- Joins a robot's elbow axis (x) to its forearm axis (z), and houses the forearm's drive. The axes cross at the datum.
- Drive: Ø80, enters from −z and stops at z = −19.5, with twelve M3 screws on Ø74 and a Ø3 pin. Behind that, the motor needs Ø67, and a board fitted from the rear needs Ø69 up to z = 48.
- A second bearing, Ø80 outside, sits at z −70.5 to −63.5. The forearm turns 0.5 mm in front of z = −73. A pointer on its band stands on the −x side at zero.
- Elbow output: spigot Ø100 from +x, shoulder at x = 71.5, twelve radial M4 threads at x = 65.25, Ø3 key pin on the −z side at x = 68.5. An elastic band grips Ø109 over the screws, beside a Ø116 rim.
- Cap at the +z end: Ø100 outside, with a lip for a Ø93.6 bore.
- Loads: 200 N m peak about x; about 80 N m bending on the drive's bore to hold the arm out, and nearly all of the 200 N m at peak.
- Wires pass from port to board. IP54. 500 a year.

A hollow T with two crossing bores suits a sand casting round one core. Steel dies would not pay at 500 a year. I use A356 with 4 mm walls and turn it from three sides.

One straight bore, Ø80.03, takes bearing, reducer and motor flange, so they share an axis. It ends at a 9 mm ledge with the M3 threads. The port would cut this bore open, so a 4 mm wall carries it across. Its Ø88 outside runs on to the back of the ledge, z = −10.5. If it tapered to the ledge's Ø82 from z = −22.5 on, only 0.8 mm would be left between bore and port at the ledge's corner, and a shifted core would open it. The wires pass behind the ledge.

The port is wider than the barrel. It therefore opens as a cone from the barrel to Ø116, with an 8 mm fillet at its root. The barrel narrows to Ø85 at the nose; 1.8 mm of wall is left under its zero notch.

The cap's seat crosses the axis at z = 40 and rises toward the port at 20°. At x = 59 it stands at 61.5 mm, clear of the port's 58 mm radius.

At peak each neck screw takes 200 / (0.05 × 12) = 333 N.

CAD program (CadQuery, mm):

```python
"""Elbow housing."""

import math
import cadquery as cq

DOWEL_PRESS = 0.02
PILOT_PLAY = 0.03
LEAD_IN = 0.5
TURNING_GAP = 0.5
CLEAR = {4: 4.5}
BOLTS, SUNK = 12, 0.3  # screws in each bolt circle; a countersunk head under its neck's surface
KEY_PIN = (3, 8)
KEY_SLOT = 6.5
ZERO_MARK = (3, 0.7, 5)  # width, depth, length of a housing's notch; with the axis at zero it meets the pointer on the forearm's band
COLLAR = 2.5  # an output flange's collar
DOWEL_ANGLE = 195

# the medium drive's neck, on the port
neck, socket, band, neck_screw = 109, 100, 13, 4
neck_l = band - TURNING_GAP

# the small drive, supported by a snout
od, length, snout, pcd, screw = 80, 26.5, 20, 74, 3
flange, ledge, ledge_bore = 5, 8, 68
shoulder = -length - COLLAR - snout

# the elbow
wall, barrel, nose, front, taper = 4, 100, 85, 73, 60
port, reach, seam, slant = 116, 59, 40, 20
CONE_ROOT, CONE_BLEND = (44, 12), 8  # the elbow's port is wider than its barrel
MOUTH_WALL = 3.2
LIP_L = 3

seat_z = -front - TURNING_GAP - shoulder
ledge_z = seat_z + flange
ledge_back = ledge_z + ledge + 1

HALF = cq.Plane((0, 0, 0), (-1, 0, 0), (0, 1, 0))  # radius and z of turned outlines
PORT_HALF = cq.Plane((0, 0, 0), (0, 0, -1), (0, -1, 0))  # the same, with z along the housing's port
tilt = math.radians(slant)
SEAM = cq.Plane((0, 0, seam), (math.cos(tilt), 0, math.sin(tilt)), (-math.sin(tilt), 0, math.cos(tilt)))


def turned(plane, outline):
    return cq.Workplane(plane).polyline(outline).close().revolve(360, (0, 0, 0), (0, 1, 0))


def housing_body(bottom, wall=0, past=0):
    """Barrel and port as one solid, from bottom up; with wall, the room in it. It runs on by past beyond the cap's seat."""
    nose_r, barrel_r = nose / 2 - wall, barrel / 2 - wall
    drop = (barrel - nose) / 2
    nose_arc = (taper ** 2 + drop ** 2) / (2 * drop)
    halfway = (barrel_r - nose_arc + math.sqrt(nose_arc ** 2 - (taper / 2) ** 2), taper / 2 - front)
    cone = turned(PORT_HALF, [(0, CONE_ROOT[1]), (CONE_ROOT[0] - wall, CONE_ROOT[1]),
                              (port / 2 - 1.3 * wall, reach - wall), (0, reach - wall)])
    return (
        cq.Workplane(HALF)
        .moveTo(0, -front - 40)
        .lineTo(nose_r, -front - 40)
        .lineTo(nose_r, -front)
        .threePointArc(halfway, (barrel_r, taper - front))
        .lineTo(barrel_r, barrel + 20)
        .lineTo(0, barrel + 20)
        .close()
        .revolve(360, (0, 0, 0), (0, 1, 0))
        .union(cone)
        .edges("%BSPLINE")
        .fillet(3 if wall else CONE_BLEND)
        .cut(cq.Workplane(SEAM).workplane(offset=past).rect(300, 300).extrude(200))
        .cut(cq.Workplane("XY", origin=(0, 0, bottom)).rect(300, 300).extrude(-150))
    )


def housing_room(past=1):
    """The cored room, round the ledge that the drive is screwed to."""
    core_r, end = socket / 2 - 2, reach + neck_l + past
    core = turned(PORT_HALF, [(0, CONE_ROOT[1] + 2), (CONE_ROOT[0] - 7, CONE_ROOT[1] + 2),
                              (core_r, reach - 9), (core_r, end), (0, end)])
    # a wall carries bore and ledge across the port, in full thickness to the ledge's back
    across = cq.Workplane("XY", origin=(0, 0, -front)).circle(od / 2 + 4).extrude(ledge_back + front)
    return core.cut(across).union(housing_body(ledge_back, wall, past))


piece = housing_body(-front).cut(housing_room())

# the neck on the port
piece = piece.cut(cq.Workplane("YZ", origin=(reach - 1, 0, 0)).circle(socket / 2).extrude(2))
neck_ring = (
    cq.Workplane("YZ", origin=(reach, 0, 0))
    .circle(neck / 2)
    .circle(socket / 2)
    .extrude(neck_l)
    .faces(">X")
    .edges(cq.selectors.RadiusNthSelector(1))
    .chamfer(0.3)
    .faces(">X")
    .edges(cq.selectors.RadiusNthSelector(0))
    .chamfer(LEAD_IN)
)
piece = piece.union(neck_ring)

# from the front: the pilot of bearing, reducer and carrier, then the ledge
r = (od + PILOT_PLAY) / 2
piece = piece.cut(turned(HALF, [
    (0, -front), (r + LEAD_IN, -front), (r, -front + 2 * LEAD_IN), (r, ledge_z),
    (ledge_bore / 2, ledge_z), (ledge_bore / 2, ledge_back + 1), (0, ledge_back + 1),
]))

# the bore for the cap's lip, from the highest point of the seat to under its lowest
mouth_r, rise = barrel / 2 - MOUTH_WALL, math.tan(tilt) * barrel / 2
piece = piece.cut(turned(HALF, [
    (0, seam + rise + 1), (mouth_r, seam + rise + 1), (mouth_r, seam - rise - LIP_L),
    (mouth_r - 2, seam - rise - LIP_L - 2), (0, seam - rise - LIP_L - 2),
]))

# the zero mark
piece = piece.cut(
    cq.Workplane("YZ", origin=(ZERO_MARK[1] - nose / 2, 0, 0))
    .center(0, -front)
    .slot2D(2 * ZERO_MARK[2], ZERO_MARK[0], 90)
    .extrude(-wall)
)

# the key pin's slot in the neck
piece = piece.cut(
    cq.Workplane("XY", origin=(reach + neck_l, 0, -(neck + socket) / 4))
    .box(2 * KEY_SLOT, KEY_PIN[0] + PILOT_PLAY, neck - socket)
)

# tapped holes and the dowel's hole through the ledge
ledge_face = cq.Workplane("XY", origin=(0, 0, ledge_z))
piece = piece.cut(ledge_face.polarArray(pcd / 2, 0, 360, BOLTS).circle(screw / 2).extrude(ledge + 1.6))
piece = piece.cut(
    ledge_face.polarArray(pcd / 2, DOWEL_ANGLE, 360, 1).circle((3 - DOWEL_PRESS) / 2).extrude(ledge + 1.6)
)

# countersunk holes round the neck
hole_r, sink_r = CLEAR[neck_screw] / 2, (2.24 * neck_screw + 2 * SUNK) / 2
hole_end = (neck - socket) / 2 + 0.6
cutter = (
    cq.Workplane("XZ", origin=(reach + neck_l / 2, 0, neck / 2))
    .polyline([(0, 0.1), (sink_r + 0.1, 0.1), (hole_r, hole_r - sink_r), (hole_r, -hole_end), (0, -hole_end)])
    .close()
    .revolve(360, (0, 0, 0), (0, 1, 0))
)
for k in range(BOLTS):
    piece = piece.cut(cutter.rotate((0, 0, 0), (1, 0, 0), (180 + 360 * k) / BOLTS))

result = piece
```
